Three of these turn a crankshaft's rotation into the strokes of a plunger pump, at 1,415 rpm in splashed oil.

Measured from the crankpin axis toward the plunger:
- Crankpin: 39.95 mm diameter, 23 mm between its fillets, ground steel; it cannot be threaded through a closed eye
- Bearing cap: meets this part at the crankpin axis, 57.94 mm wide; two M6 screws, 24.5 mm each side, reach 13.4 mm past the joint. The cap must not shift sideways
- Crosshead pin: 13.97 mm diameter, 26 mm long, at 62 mm
- A flat tang, 9.9 mm wide, holds the middle of that pin and reaches 12 mm back from it
- The pin end moves in an opening 28 mm wide and 21 mm high

Load: 5.3 kN push, swinging 8.3° each way.

Quantity: 18,000 a year.

The push is compressive and the oil is plentiful, so die-cast A380 can run directly on both steel pins. The big end is 21 mm wide and bears 5.3 kN / (40 × 21 mm) = 6.3 MPa.

The small end is a fork with a 10 mm gap for the tang. Its two 8 mm cheeks bear 5.3 kN / (14 × 16 mm) = 24 MPa. Each eye has 3 mm oil holes above and below the pin. The eyes are 20 mm high, to pass the 21 mm opening.

The slot between the cheeks is cast with draft and milled to width only where the tang runs. At its narrowest the shank sees about 27 MPa.

Two lips, 2 mm high and 58 mm apart, hold the cap sideways with 0.06 mm of play. The crankpin has only 0.05 mm in its bore, so a cap that shifts from one lip to the other would pinch it. Mark one lip and the cap beside it, and push the cap against that lip both when the big end is bored and whenever the cap is screwed on. The bore is bevelled at the joint, so oil collects there and spreads over the crankpin.

CAD program (CadQuery, mm):

```python
"""Connecting rod."""

import math
import cadquery as cq

ROD_CENTRES = 62
DRAFT = 2
CRANKPIN_D = 40
ROD_W = 21
RING_R = 25
LUG_W = 11
LUG_TOP = 31
ROD_LUG = 17
ROD_SCREW_Y = 24.5
JOINT_W = 58
JOINT_STEP = 2
JOINT_RELIEF = 0.8
EYE_OIL_D = 3
EYE_R, SHANK_HALF, FORK_W, FORK_FLARE, FORK_GAP, FORK_FLOOR = 10, 7, 26, (28, 44), 10, ROD_CENTRES - 15
PIN_D = 14


def slope(degrees):
    return math.tan(math.radians(degrees))


def both_sides(corners):
    return [*corners, *[(-u, v) for u, v in reversed(corners)]]


def drafted(profile, half_height):
    """A block that narrows up and down from the parting plane."""
    wire = profile.val()
    narrowed = wire.offset2D(-half_height * slope(DRAFT), "intersection")[0]
    lower = cq.Solid.makeLoft([wire, narrowed.translate(cq.Vector(0, 0, -half_height))])
    return profile.extrude(half_height, taper=DRAFT).union(cq.Workplane(obj=lower))


def big_end(lug, back):
    """Half the ring and its two lugs, from so far behind the joint on toward +x."""
    ring = (
        cq.Workplane("XZ")
        .polyline([(0, -ROD_W / 2), (RING_R - 0.4, -ROD_W / 2), (RING_R, 0), (RING_R - 0.4, ROD_W / 2), (0, ROD_W / 2)])
        .close()
        .revolve(360, (0, 0, 0), (0, 1, 0))
    )
    lugs = (
        cq.Workplane("XY")
        .moveTo(-5, -LUG_TOP)
        .lineTo(lug - 2, -LUG_TOP)
        .tangentArcPoint((lug, 2 - LUG_TOP), relative=False)
        .lineTo(lug, LUG_TOP - 2)
        .tangentArcPoint((lug - 2, LUG_TOP), relative=False)
        .lineTo(-5, LUG_TOP)
        .close()
    )
    half = cq.Workplane("XY", origin=(-back, 0, 0)).box(50, 100, 50, centered=(False, True, True))
    return ring.union(drafted(lugs, LUG_W / 2)).intersect(half)


def big_end_bore():
    """Its edges are bevelled at the joint: the two grooves take in oil and spread it across the crankpin."""
    edge = CRANKPIN_D / 2 + JOINT_RELIEF
    grooves = (
        cq.Workplane("XY")
        .polyline([(0, edge), (-3, edge - 3), (-3, 3 - edge), (0, -edge), (3, 3 - edge), (3, edge - 3)])
        .close()
        .extrude(ROD_W, both=True)
    )
    return cq.Workplane("XY").circle(CRANKPIN_D / 2).extrude(ROD_W, both=True).union(grooves)


def fork_core():
    """The cast slot that parts the rod's shank into two cheeks."""
    tip = ROD_CENTRES + EYE_R + 1
    return (
        cq.Workplane("ZX")
        .polyline(both_sides([(FORK_GAP / 2 - 1.2, RING_R + 1.5), (FORK_GAP / 2 - 0.3, tip), (FORK_GAP / 2 - 0.3, tip + 40)]))
        .close()
        .extrude(22, both=True)
    )


EYE_OIL_HOLES = [(ROD_CENTRES, s * (FORK_W + FORK_GAP) / 4) for s in (-1, 1)]

# the shank runs into the eye where its straight sides meet the circle
neck = ROD_CENTRES - math.sqrt(EYE_R**2 - SHANK_HALF**2)
shank = [(15, 18), (32, SHANK_HALF), (neck, SHANK_HALF)]
shank_profile = (
    cq.Workplane("XY")
    .polyline([*reversed(shank), *[(x, -y) for x, y in shank]])
    .threePointArc((ROD_CENTRES + EYE_R, 0), (neck, SHANK_HALF))
    .close()
)
side_view = (
    cq.Workplane("ZX")
    .polyline(both_sides([(ROD_W / 2, 0), (ROD_W / 2, FORK_FLARE[0]), (FORK_W / 2, FORK_FLARE[1]), (FORK_W / 2, 80)]))
    .close()
    .extrude(20, both=True)
)

rod = drafted(shank_profile, FORK_W / 2).intersect(side_view).union(big_end(ROD_LUG, JOINT_STEP))
rod = rod.cut(cq.Workplane("XY", origin=(-5, 0, 0)).box(5, JOINT_W, 2 * ROD_W, centered=(False, True, True)))
rod = rod.cut(big_end_bore()).cut(fork_core())
rod = rod.cut(cq.Workplane("XY", origin=(FORK_FLOOR, 0, 0)).box(40, 50, FORK_GAP, centered=(False, True, True)))
rod = rod.cut(cq.Workplane("XY").center(ROD_CENTRES, 0).circle(PIN_D / 2).extrude(FORK_W, both=True))
rod = rod.cut(cq.Workplane("XZ").pushPoints(EYE_OIL_HOLES).circle(EYE_OIL_D / 2).extrude(2 * EYE_R, both=True))
rod = rod.cut(
    cq.Workplane("YZ").pushPoints([(s * ROD_SCREW_Y, 0) for s in (-1, 1)]).circle(6 / 2).extrude(ROD_LUG + 1)
)

result = rod
```
